Design the rigid core that joins a brass threaded port to the rubber body of a vacuum lifting cup. Take the top face of the rubber crown as datum. The port's mouth is 8.9 mm above it and the port is 14.5 mm long: 19 mm across at the mouth, then a 20 mm barrel, with two 21 mm knurled bands, each 1.5 mm wide, starting 10.2 and 13.0 mm from the mouth. The crown is 57.2 mm across and 7.1 mm thick. Below it hang eight rubber stop pads on a 32 mm circle, 6.8 mm wide at the root and ending 22.1 mm below the datum; they need stiffening against side load. The cup pulls with 458 N, sees 200 N sideways and is tightened to 10 N m with a 22 mm or 7/8 inch spanner. It works in drawing oil, and 20,000 are needed yearly.

A moulding can take the port, the spanner flats and the pad stiffeners in one piece. PA6-GF30 is stiff and stands oil. It is injected round the brass, so the nylon fills in above the bands and grips the knurl.

The boss is 25 mm round with flats at 22 mm, which leaves 1 mm of nylon over the barrel. That is thin, and 10 N m is the flats' limit. The flats part a groove round the boss into two slots, by which the hub can be held while the rubber is moulded.

A 53 mm flange, 4.2 mm thick at its root, spreads the pull inside the crown; with all of it at the edge, the root sees about 16 MPa. Eight 4 mm holes let rubber lock through. Eight legs, 4 mm wide and 13.5 mm long, stand in the pads and end 3 mm short of their tips. Pockets core out the collar to 2.2 mm, to be pull-tested.

The part in build123d (millimetres):

```python
"""Hub. Glass-filled nylon, moulded round the insert: spanner boss, collar, keyed flange and legs."""

from math import radians, tan
from build123d import *

PADS = 8
PAD_CIRCLE_D = 32  # of the rubber stop pads and of the legs inside them
PAD_DRAFT = 2.5  # also of the hub's legs inside them
BOSS_D = 25
BOSS_HEIGHT = 8.9
FLATS = 22  # for a 22 mm or 7/8 inch spanner, 10 N m at most
BOSS_EDGE_R = 0.3
SLOT_ROOT_D = 23
SLOT_Z = 3.3
SLOT_WIDTH = 1.4
COLLAR_D = 32
HUB_DRAFT = 1
FLANGE_D = 53
FLANGE_ROOT = 4.2  # thickness
FLANGE_RIM = 4  # thickness
FLANGE_R = 0.8
KEY_HOLE_D = 4  # one between each two legs
KEY_CIRCLE_D = 42
POCKET_CIRCLE_D = 25
POCKET_WIDTH = 1.6
POCKET_ARC = 26
POCKET_DEPTH = 3.4
POCKET_R = 0.5
LEG_WIDTH = 4
LEG_ARC = 13
LEG_LENGTH = 13.5
LEG_R = 0.6
INSERT_D = 19
INSERT_LENGTH = 14.5
RIM_LENGTH = 1  # of the ring at the mouth
BARREL_D = 20  # takes the wedging of the taper thread
KNURL_D = 21  # two bands of straight knurl, pitch 0.8, drawn plain
KNURL_WIDTH = 1.5
UNDERCUT_WIDTH = 1.3
FLANGE_BOTTOM_Z = BOSS_HEIGHT - INSERT_LENGTH
NECK_LENGTH = INSERT_LENGTH - 2 * KNURL_WIDTH - UNDERCUT_WIDTH
BARREL_START = RIM_LENGTH + (BARREL_D - INSERT_D) / 2


def half_section(corners):
    """A sketch in the XZ plane through corners (r, z), or (r, z, radius) where they are rounded."""
    with BuildSketch(Plane.XZ) as section:
        Polygon(*[corner[:2] for corner in corners], align=None)
        for r, z, radius in (corner for corner in corners if len(corner) == 3):
            fillet(section.vertices().sort_by_distance((r, z, 0))[0], radius)
    return section.sketch


def facing_down(z):
    """The plane of an underside at that level."""
    return Plane((0, 0, z), x_dir=(1, 0, 0), z_dir=(0, 0, -1))


def arc_slots(plane, circle_d, width, arc):
    """A sketch of curved slots on a circle, one in line with each stop pad."""
    with BuildLine() as middle:
        CenterArc((0, 0), circle_d / 2, -arc / 2, arc)
    with BuildSketch(plane) as slots:
        with PolarLocations(0, PADS):
            SlotArc(middle.edge(), width)
    return slots.sketch


def hub_corners():
    """Collar and buried flange, from the collar's edge down to the flange's underside."""
    lean = tan(radians(HUB_DRAFT))
    root_z = FLANGE_BOTTOM_Z + FLANGE_ROOT
    return [
        (COLLAR_D / 2, 0),
        (COLLAR_D / 2, root_z, FLANGE_R),
        (FLANGE_D / 2, FLANGE_BOTTOM_Z + FLANGE_RIM),
        (FLANGE_D / 2 - FLANGE_RIM * lean, FLANGE_BOTTOM_Z, FLANGE_R),
    ]


def insert_corners():
    """The insert's barrel, its knurled bands and the undercut between them, measured from its mouth."""
    upper_band_end = NECK_LENGTH + KNURL_WIDTH
    return [
        (INSERT_D / 2, -RIM_LENGTH),
        (BARREL_D / 2, -BARREL_START),
        (BARREL_D / 2, -NECK_LENGTH),
        (KNURL_D / 2, -NECK_LENGTH),
        (KNURL_D / 2, -upper_band_end),
        (BARREL_D / 2, -upper_band_end),
        (BARREL_D / 2, -upper_band_end - UNDERCUT_WIDTH),
        (KNURL_D / 2, -upper_band_end - UNDERCUT_WIDTH),
        (KNURL_D / 2, -INSERT_LENGTH),
    ]


lean = tan(radians(HUB_DRAFT))
flange = half_section([(0, COLLAR_D / 2 * lean), *hub_corners(), (0, FLANGE_BOTTOM_Z)])
flare = (COLLAR_D - SLOT_ROOT_D) / 2 * lean
slot = half_section([
    (SLOT_ROOT_D / 2, SLOT_Z + SLOT_WIDTH / 2), (COLLAR_D / 2, SLOT_Z + SLOT_WIDTH / 2 + flare),
    (COLLAR_D / 2, SLOT_Z - SLOT_WIDTH / 2 - flare), (SLOT_ROOT_D / 2, SLOT_Z - SLOT_WIDTH / 2)])
seat = half_section([
    (0, BOSS_HEIGHT), (INSERT_D / 2, BOSS_HEIGHT), *[(r, z + BOSS_HEIGHT) for r, z in insert_corners()],
    (0, FLANGE_BOTTOM_Z)])
pockets = arc_slots(Plane.XY.offset(FLANGE_BOTTOM_Z), POCKET_CIRCLE_D, POCKET_WIDTH, POCKET_ARC)
legs = arc_slots(facing_down(FLANGE_BOTTOM_Z), PAD_CIRCLE_D, LEG_WIDTH, LEG_ARC)
with BuildPart() as hub:
    # Boss with two flats
    with BuildSketch():
        Circle(BOSS_D / 2)
        Rectangle(COLLAR_D, FLATS, mode=Mode.INTERSECT)
    extrude(amount=BOSS_HEIGHT)
    fillet(hub.edges().group_by(Axis.Z)[-1], BOSS_EDGE_R)
    # Collar and flange
    revolve(flange, Axis.Z)
    fillet(hub.edges(Select.NEW), BOSS_EDGE_R)
    # One groove, which the flats part into two slots
    revolve(slot, Axis.Z, mode=Mode.SUBTRACT)
    # The insert's room
    revolve(seat, Axis.Z, mode=Mode.SUBTRACT)
    # Holes through which the rubber locks the flange
    with BuildSketch(Plane.XY.offset(FLANGE_BOTTOM_Z)):
        with PolarLocations(KEY_CIRCLE_D / 2, PADS, start_angle=180 / PADS):
            Circle(KEY_HOLE_D / 2)
    extrude(amount=FLANGE_ROOT, taper=HUB_DRAFT, mode=Mode.SUBTRACT)
    # Pockets that core out the collar
    extrude(pockets, POCKET_DEPTH, taper=HUB_DRAFT, mode=Mode.SUBTRACT)
    floor_z = FLANGE_BOTTOM_Z + POCKET_DEPTH
    floors = hub.faces(Select.LAST).filter_by(Plane.XY).filter_by_position(Axis.Z, floor_z - POCKET_R, 0)
    fillet(floors.edges(), POCKET_R)
    # Legs that stiffen the rubber stop pads against a side load
    extrude(legs, LEG_LENGTH, taper=PAD_DRAFT)
    underside = hub.faces().filter_by(Plane.XY).sort_by(SortBy.AREA)[-1]
    fillet([edge for edge in underside.edges() if legs.distance_to(edge @ 0.5) < LEG_R / 2], LEG_R)

result = hub.part
```
